This piece carries the plunger of a 10 mL syringe up and down. The datum is the lead screw's axis.

- Two ball bushings, 15 mm outside and 24 long, stand 30 mm to either side. Their circlip grooves leave 15.3 mm between them.
- A brass nut drives it: flange 22 x 3.5, body 10.2 reaching 10 mm below the flange, four M3 threads on a 16 mm circle.
- The plunger's axis is 28 mm in front. Its thumb pad is 18 mm across and 2 thick, on a neck 8.1 mm wide. It must come out to the front.
- A 1.5 mm hex key must pass down through it, 12.0 mm to either side and 23.9 in front.
- A sensor flag with a foot 8 mm wide sits on top, 14 mm in front; its tapping screw is 19 mm to the right.
- The plunger takes 90 N downward if the motor stalls, and 28 N upward when it fills from a shut line.

Build 20 a year.

At 28 mm, the 90 N stall force makes 2.5 N m, which only the two bushings can hold. Any looseness round them would let the carriage rock. So each bore is slit to the rear and drawn shut by an M3 screw and a trapped nut. The body is 15 mm thick, to fit between the circlips.

It is printed in PLA, a stiff plastic, with the bores upright so that they come out round.

The nut's flange lies in a recess from above. When dosing, it presses on a seat 10.4 mm thick, and its screws carry only the torque.

The thumb pad slides into a 3 mm high slot, chamfered 1 mm at its mouth, over a 3 mm lip notched for the neck. A vertical M3 screw in a trapped nut presses the pad onto this lip, so there is no play when the stroke reverses. Two 3.4 mm holes pass the key, and a recess 1 mm deep keeps the flag from turning.

The part in CadQuery (millimetres):

```python
"""Small carriage."""

import math
import cadquery as cq

SIDES = (-1, 1)
LEAD_IN = 0.5
PUSH_FIT = 0.2
M3_CLEAR = 3.4
PILOT = 2.4
NUT_FLATS, NUT_HIGH = 5.5, 2.4  # ISO 4032 M3
NUT_SLOT, NUT_GAP = NUT_FLATS + 0.3, NUT_HIGH + 0.2
SLIT = 1.2
SYRINGE_OUT = 28
ROD_X = 30
T8_FLANGE = 22
T8_BODY = 10.2
T8_CIRCLE = 16
BUSH_D = 15
CARRIAGE_W, CARRIAGE_T, CARRIAGE_REAR, CARRIAGE_SIDE, CARRIAGE_FRONT, CARRIAGE_NOSE = 82, 15, 17, 12, 42, 44
GRIP_Y, GRIP_SUNK, GRIP_HEAD = 12, 4, 6.2  # behind each bushing a sunk screw draws the slit bore shut
NUT_SEAT = 10.4  # floor of the lead nut's recess
PAD_LIP = 3
THUMB_NUT = 9
SLIT_NUT, SLIT_SCREW_END = 24.6, 19.5  # the nut's face and the hole's end, in the slit clamps round the bushings
SYRINGE_SLOT, SLOT_MOUTH = 3, 1  # height of the thumb pad's slot, and the chamfer on its lips
FLANGE_SET_IN = 2
FLANGE_SET_ANGLE = 25
KEY_HOLE = 3.4
FLAG_W = 8
FLAG_FOOT = 15
FLAG_HOLE = 11
FLAG_Y = -14
FLAG_SEAT = CARRIAGE_T - 1  # floor of the recess that keeps the flag from turning
SHORT = dict(flange=(29, 18), pad=18, notch=9)


def block(x0, x1, y0, y1, z0, z1):
    return (
        cq.Workplane("XY")
        .box(abs(x1 - x0), abs(y1 - y0), abs(z1 - z0))
        .translate(((x0 + x1) / 2, (y0 + y1) / 2, (z0 + z1) / 2))
    )


def mirrored(points):
    """The right half of an outline, closed by its mirror image."""
    return [*points, *[(-x, y) for x, y in reversed(points)]]


def slot_mouth(half, front, floor):
    """Chamfers both lips of a syringe slot that opens to the front."""
    c, roof = SLOT_MOUTH, floor + SYRINGE_SLOT
    return (
        cq.Workplane("YZ")
        .polyline([(front, floor - c), (front + c, floor), (front + c, roof), (front, roof + c)])
        .close()
        .extrude(half, both=True)
    )


def slit_clamp(half, rear, screw_y, high):
    """Slits the right bore on a rod's axis to the rear, and crosses the slit with a sunk screw hole and a trapped nut."""
    slit = block(ROD_X - SLIT / 2, ROD_X + SLIT / 2, 0, rear, 0, high)
    screw = (
        cq.Workplane("YZ", origin=(SLIT_SCREW_END, screw_y, high / 2))
        .circle(M3_CLEAR / 2)
        .extrude(half - SLIT_SCREW_END)
    )
    head = (
        cq.Workplane("YZ", origin=(half - GRIP_SUNK, screw_y, high / 2))
        .circle(GRIP_HEAD / 2)
        .extrude(GRIP_SUNK)
    )
    nut = block(SLIT_NUT - NUT_GAP, SLIT_NUT, screw_y - 3.3, rear, (high - NUT_SLOT) / 2, (high + NUT_SLOT) / 2)
    return slit.union(screw).union(head).union(nut)


def flange_corner(kind):
    return kind["flange"][1] / 2 - 2


def flange_sets(kind):
    """Where the hex key passes: over two set screws just inside the rim of the syringe barrel's flange, at its rear corners."""
    (wide, deep), r, angle = kind["flange"], flange_corner(kind), math.radians(FLANGE_SET_ANGLE)
    x, y = wide / 2 - r + (r - FLANGE_SET_IN) * math.cos(angle), deep / 2 - r + (r - FLANGE_SET_IN) * math.sin(angle)
    return [(s * x, y - SYRINGE_OUT) for s in SIDES]


def square_pattern(pitch):
    return [(a * pitch / 2, b * pitch / 2) for a in SIDES for b in SIDES]


T8_PATTERN = square_pattern(T8_CIRCLE * math.sin(math.radians(45)))
kind = SHORT

w, pad, notch, front = CARRIAGE_W / 2, kind["pad"] / 2 + 0.3, kind["notch"] / 2, -CARRIAGE_FRONT
body = (
    cq.Workplane("XY")
    .polyline(mirrored([(w, CARRIAGE_REAR), (w, -CARRIAGE_SIDE), (CARRIAGE_NOSE / 2, front)]))
    .close()
    .extrude(CARRIAGE_T)
    .edges("|Z")
    .fillet(2)
    .faces("|Z")
    .edges()
    .chamfer(LEAD_IN)
)

# LM8UU, clamped
body = (
    body.faces(">Z")
    .workplane(origin=(0, 0, CARRIAGE_T))
    .pushPoints([(s * ROD_X, 0) for s in SIDES])
    .hole(BUSH_D + PUSH_FIT / 4)
    .faces("|Z")
    .edges(cq.selectors.RadiusNthSelector(-1))
    .chamfer(0.3)
)

# T8 nut
t8_bore = T8_BODY + PUSH_FIT
body = (
    body.faces(">Z")
    .workplane(offset=NUT_SEAT - CARRIAGE_T, origin=(0, 0, CARRIAGE_T))
    .pushPoints([(0, 0)])
    .cskHole(t8_bore, t8_bore + 2 * 0.3, 90)
    .faces(">Z")
    .workplane(origin=(0, 0, CARRIAGE_T))
    .circle(T8_FLANGE / 2 + PUSH_FIT)
    .cutBlind(NUT_SEAT - CARRIAGE_T)
    .faces(">Z")
    .edges(cq.selectors.RadiusNthSelector(-1))
    .chamfer(LEAD_IN)
)
body = (
    body.faces(">Z")
    .workplane(origin=(0, 0, CARRIAGE_T))
    .pushPoints(T8_PATTERN)
    .hole(M3_CLEAR)
    .faces(">Z")
    .workplane(origin=(0, 0, CARRIAGE_T))
    .pushPoints(flange_sets(kind))
    .hole(KEY_HOLE)
)

clamp = slit_clamp(w, CARRIAGE_REAR, GRIP_Y, CARRIAGE_T)
body = body.cut(clamp).cut(clamp.mirror("YZ"))

# slot for the plunger's thumb pad
pad_slot = (
    cq.Workplane("XY", origin=(0, -SYRINGE_OUT, PAD_LIP))
    .circle(pad)
    .extrude(SYRINGE_SLOT)
    .union(block(-pad, pad, -SYRINGE_OUT, front, PAD_LIP, PAD_LIP + SYRINGE_SLOT))
)
thumb_screw = cq.Workplane("XY", origin=(0, -SYRINGE_OUT, PAD_LIP)).circle(M3_CLEAR / 2).extrude(CARRIAGE_T)
body = (
    body.cut(pad_slot)
    .cut(slot_mouth(pad, front, PAD_LIP))
    .cut(block(-notch, notch, notch - SYRINGE_OUT, front, 0, PAD_LIP))
    .cut(block(-NUT_SLOT / 2, NUT_SLOT / 2, 3.3 - SYRINGE_OUT, front, THUMB_NUT - 0.2, THUMB_NUT + NUT_HIGH))
    .cut(thumb_screw)
)

flag_seat = block(
    ROD_X - FLAG_FOOT - 1, ROD_X + 1.5,
    FLAG_Y - FLAG_W / 2 - PUSH_FIT, FLAG_Y + FLAG_W / 2 + PUSH_FIT,
    FLAG_SEAT, CARRIAGE_T,
)
flag_pilot = cq.Workplane("XY", origin=(ROD_X - FLAG_HOLE, FLAG_Y, FLAG_SEAT)).circle(PILOT / 2).extrude(-10)
result = body.cut(flag_seat).cut(flag_pilot)
```
